- Carries a rover's electronics and battery as one unit that lifts out of a sealed box. 2 a year.
- Datum: box centre; z = 0 on four bosses at (±32, ±96) with M4 threads. Other bosses end 0.5 mm lower.
- Box: 264 x 234 inside, with corner posts of 9.5 mm radius at (±124, ±109).
- Wall at y = -117: gland nuts reach 7 mm in. Above the tray, two switches and a charging socket reach up to 34 mm in; they come out before the tray does.
- Four driver boards, centred at (±83, -23) and (±83, -77): M3 holes at ±29, ±21 from each centre.
- Power board at (83, 51): M3 at ±33, ±44.
- Computer at (-83, 52): M2.5 at x ±24.5, y -39 and +19.
- Inertial sensor at (10, -96): M3 at x ±10.
- Boards sit 10 mm above the tray's underside.
- Battery, 1.5 kg, held by two M4 screws at (0, 96) and (0, -76).
- Shock: 2 g. Once the tray is in, nothing below it can be reached.

Twenty-six board fixings and two battery screws have to land in the right places, and no nut can be held from below. A flat sheet with pressed-in fasteners answers both. The laser cuts every hole in one run: 4.2 mm for the standoffs and 5.4 mm for the two clinch nuts that take the battery's screws.

I use 2 mm 5052. At 2 g the battery weighs 30 N. Taken on a strip 64 mm wide between the bosses, 192 mm apart, that bends it by 30 × 192 / 4 = 1,440 N mm, or 34 MPa against a yield of 193.

The outline is 250 x 216, which leaves 7 to 9 mm to the walls for wires, and 2 mm to the largest gland nut. No finger fits there, so the tray is lifted by its battery, which is 80 mm wide and screwed down. Round cut-outs at the corners pass the posts with 1 mm to spare. The sheet stays flat, with no folded edges, since that stress doesn't call for them. It needs no coating inside a sealed box.

CAD program (build123d, mm):

```python
"""Tray."""

from build123d import *

QUADRANTS = [(1, 1), (1, -1), (-1, -1), (-1, 1)]
CLEAR = {3: 3.4, 4: 4.5, 5: 5.5, 6: 6.6}  # clearance holes
POST_AT = (124, 109)
POST_R = 9.5
TRAY = (250, 216)
TRAY_T = 2
TRAY_SCREW_AT = (32, 96)
STANDOFF_D = 4.2
CLINCH_D = 5.4
BOARD_EDGE = 4
DRIVER = (66, 50)
POWER = (74, 96)
DRIVERS_AT = [(83, -77, 180), (83, -23, 180), (-83, -23, 0), (-83, -77, 0)]  # x, y and turn in degrees
POWER_AT, COMPUTER_AT, IMU_AT = (83, 51, 0), (-83, 52, 0), (10, -96, 0)
COMPUTER_HOLES = [(x, y) for x in (-24.5, 24.5) for y in (-39, 19)]
IMU_HOLES = [(-10, 0), (10, 0)]
BATTERY_Y = 10
STRAP_HOLE_Y = 86


def corners(x, y):
    return [(i * x, j * y) for i, j in QUADRANTS]


def board_holes(size):
    return corners(size[0] / 2 - BOARD_EDGE, size[1] / 2 - BOARD_EDGE)


def on_tray(at, z=0):
    return Location((at[0], at[1], z), (0, 0, at[2]))


STANDOFFS = [(on_tray(at) * Pos(*p)).position for at, holes in
             [*[(d, board_holes(DRIVER)) for d in DRIVERS_AT], (POWER_AT, board_holes(POWER)), (IMU_AT, IMU_HOLES)] for p in holes]
COMPUTER_STANDOFFS = [(on_tray(COMPUTER_AT) * Pos(*p)).position for p in COMPUTER_HOLES]
STRAP_HOLES = [(0, s * STRAP_HOLE_Y) for s in (-1, 1)]


def tray_blank():
    with BuildSketch() as blank:
        Rectangle(*TRAY)
        with Locations(*corners(*POST_AT)):  # round the box's corner posts
            Circle(POST_R + 1, mode=Mode.SUBTRACT)
        fillet(blank.vertices(), 2)
        for d, places in ((CLEAR[4], corners(*TRAY_SCREW_AT)), (STANDOFF_D, STANDOFFS + COMPUTER_STANDOFFS), (CLINCH_D, [(x, y + BATTERY_Y) for x, y in STRAP_HOLES])):
            with Locations(*places):
                Circle(d / 2, mode=Mode.SUBTRACT)
    return blank.sketch


with BuildPart() as tray:
    extrude(tray_blank(), TRAY_T)

result = tray.part
```
